On a drone's power board, 61 V copper must be kept apart and dry. From the board's centre and top face, two bars 40 × 12 × 8 mm lie along x at y = ±7.5. Eight blocks, 12 × 12 × 8, sit at radius 40 on the four diagonals, 7.5 either side. Lugs up to 12 wide are screwed on top. Their leads run outward in pairs 15 apart, centred 11.5 up: 7 mm leads toward -x, 5.5 mm ones along the diagonals. Design the lower housing, which must keep water out where it meets the board. It must stop the lugs turning and grip the leads against a lid that is held by 2.9 mm tapping screws, 7 mm deep, and squeezes 1.5 mm foam to 1. The board is 130 × 90 mm, and its screws stand at (±59, ±39). One per aircraft, 200 a year.

Ten cells on five headings would need a costly mould, and 200 a year doesn't pay for one, so I print it in PA12, which also insulates.

Each cell is 12.6 mm wide, so a 12 mm lug can turn only slightly before its side stops it. Paired cells share a 2.4 mm wall, and the outer walls are 2 mm. The cells are open to the board only round the copper; under the lugs' run a 2 mm floor remains. The underside is bedded in sealant. The diagonal arms overhang the board's long edges by 11 mm, but the openings end 2.5 mm inside them, so the bed still closes round each one.

The top is at 10.5 mm, except at six clamp lands that stand at 11.5. The lid stops on these, which sets the foam at 1 mm however hard the screws are driven. Half-round seats in five of the lands are 0.3 mm under the leads' diameter and pinch them. The foam stops at the lands, so there the lid alone would lie plastic on plastic over 24 mm, and water could creep in beside the leads. I therefore seal these five lands with neutral-cure silicone of the alkoxy kind, which doesn't attack copper; oxime kinds are called neutral too, but can. Some goes into each seat before its lead is laid. The rest runs as a bead from foam to foam, over the leads and on the cells' side of the screw, so that water from the screw's hole stays out too. The lid is screwed down while the bead is wet, so it still stops on the lands. Whoever opens the lid later has to cut the bead and lay a new one. Each land has a 2.4 mm pilot hole, 9 deep, at its middle. The diagonal arms end at radius 65.5, just short of the board screws.

The part in build123d (millimetres):

```python
"""Terminal guard."""

from build123d import *

FROM_START = (Align.MIN, Align.CENTER)
SIDES = (-1, 1)
ARM_ANGLES = (-135, -45, 45, 135)
POLE_PITCH, AWG_10, AWG_6 = 15, 5.5, 7  # plus and minus lie close together all the way, which keeps the current's loop narrow
BUS_BAR = (40, 12, 8)
BUS_BARS = [(0, s * POLE_PITCH / 2) for s in SIDES]
TERMINAL_R = 40
PLUS_Y = -POLE_PITCH / 2
MINUS_Y = POLE_PITCH / 2
GUARD_H = 11.5
GUARD_WALL = 2
GUARD_PLAY = 0.3
GUARD_CORNER = 3
GUARD_ARM_X, BATTERY_CLAMP, ARM_CLAMP, GUARD_CLAMP_W, LEAD_PINCH = 29, (27, 36), (59, 65.5), 24, 0.3  # along each lead, from the board's middle
GASKET_FITTED = 1
GUARD_PILOT = (2.4, 9)


def drill(plane, spots, d, depth):
    """Holes of one size, going in against the plane's normal."""
    return [plane * Pos(*p) * Solid.make_cylinder(d / 2, depth, Plane(origin=(0, 0, 0), z_dir=(0, 0, -1))) for p in spots]


def plan(place):
    return (place.position.X, place.position.Y)


PLUS_TERMINALS, MINUS_TERMINALS = ([Rot(0, 0, a) * Pos(TERMINAL_R, y) for a in ARM_ANGLES] for y in (PLUS_Y, MINUS_Y))
CELL_W = BUS_BAR[1] + 2 * GUARD_PLAY
GUARD_W = POLE_PITCH + CELL_W + 2 * GUARD_WALL
GUARD_CLAMPS = [(Rot(0, 0, a), *BATTERY_CLAMP) for a in (0, 180)] + [(Rot(0, 0, a), *ARM_CLAMP) for a in ARM_ANGLES]  # the first has no leads
GUARD_SCREWS = [plan(turn * Pos((start + end) / 2, 0)) for turn, start, end in GUARD_CLAMPS]


def guard_outline():
    with BuildSketch() as outline:
        Rectangle(2 * BATTERY_CLAMP[1], GUARD_W)
        with Locations(*[Rot(0, 0, a) * Pos(GUARD_ARM_X, 0) for a in ARM_ANGLES]):
            RectangleRounded(ARM_CLAMP[1] - GUARD_ARM_X, GUARD_W, GUARD_CORNER, align=FROM_START)
    return outline.sketch


def guard_cells(with_lugs=True):
    """The room of each bar and terminal, which runs on to the lead's clamp if the lug is taken in."""
    bar = BUS_BAR[0] / 2 + GUARD_PLAY
    with BuildSketch() as cells:
        with Locations(*[Pos(bar, y) * Rot(0, 0, 180) for _, y in BUS_BARS]):
            Rectangle(bar + (BATTERY_CLAMP[0] if with_lugs else bar), CELL_W, align=FROM_START)
        with Locations(*[p * Pos(-CELL_W / 2, 0) for p in PLUS_TERMINALS + MINUS_TERMINALS]):
            Rectangle(CELL_W / 2 + (ARM_CLAMP[0] - TERMINAL_R if with_lugs else CELL_W / 2), CELL_W, align=FROM_START)
    return cells.sketch


def guard_clamps():
    """Guard and cap meet on these, which sets the gasket's squeeze and the pinch on the leads."""
    with BuildSketch() as clamps:
        for turn, start, end in GUARD_CLAMPS:
            with Locations(turn * Pos(start, 0)):
                Rectangle(end - start, GUARD_CLAMP_W, align=FROM_START)
    return clamps.sketch


def lead_seats(z):
    leads = [AWG_6] + [AWG_10] * len(ARM_ANGLES)
    return [turn * seat for (turn, start, end), d in zip(GUARD_CLAMPS[1:], leads) for seat in drill(Plane.YZ.offset(end), [(s * POLE_PITCH / 2, z) for s in SIDES], d - LEAD_PINCH, end - start)]


outline, clamps, sockets, cells = guard_outline(), guard_clamps(), guard_cells(False), Plane.XY.offset(GUARD_WALL) * guard_cells()
holes = lead_seats(GUARD_H) + drill(Plane.XY.offset(GUARD_H), GUARD_SCREWS, *GUARD_PILOT)
with BuildPart() as guard:
    extrude(outline, GUARD_H - GASKET_FITTED)
    extrude(clamps, GUARD_H)  # the five with leads are sealed with silicone as the lid goes on, since the foam stops at them
    extrude(sockets, GUARD_H, mode=Mode.SUBTRACT)
    extrude(cells, GUARD_H, mode=Mode.SUBTRACT)
    add(holes, mode=Mode.SUBTRACT)

result = guard.part
```
